- Holds a roller bearing at the right distance from a link's cheek on the pivot pin of a gas-loaded cylinder.
- Datum: the milled boss on the cheek, 72 mm across, with a 62 mm mouth round the pin.
- The bearing's inner ring, 60 mm bore and 78 mm outside, starts 14 mm from the datum.
- The pin is 60 mm, ground, and goes in last, through bearing and spacer.
- The cylinder's eye swings round this place with a 102 mm bore.
- An M12 screw clamps boss, spacer and inner ring together with about 40 kN.
- Greased, in a dusty hall.
- 600 a year.

This is a distance ring, 14 mm long. It is clamped, not rubbed, so S355 tube, turned and faced, will do.

The bore is 60.2 mm: the pin arrives last and must find its way through without catching. Outside I stop at 70 mm, inside both the 72 mm boss and the 78 mm inner ring, so the whole face is backed and the swinging eye stays 16 mm away.

Inside the edge chamfers and the boss's 62 mm mouth about 720 mm² bear, so 40 kN presses with some 55 MPa, well under the yield of steel or iron. Half-millimetre chamfers on every edge keep burrs out of the clamped faces. The steel stays bare, and the grease round it keeps rust off.

The model, in FreeCAD:

```python
"""Eye spacer."""

import FreeCAD as App
import Part
from FreeCAD import Vector

LEAD_IN = 0.5

PIN_D = 60
ROD_EYE_WIDE = 60
EYE_BEARING = (PIN_D + 0.02, 110, 34)
SPACER_D = 70

long = (ROD_EYE_WIDE - EYE_BEARING[2]) / 2 + 1

outside = Part.makeCylinder(SPACER_D / 2, long)
bore = Part.makeCylinder((PIN_D + 0.2) / 2, long)
piece = outside.cut(bore)

# a lead-in on each edge, outside and bore
rims = [e for e in piece.Edges if isinstance(e.Curve, Part.Circle)]
result = piece.makeChamfer(LEAD_IN, rims)
Part.show(result)
```
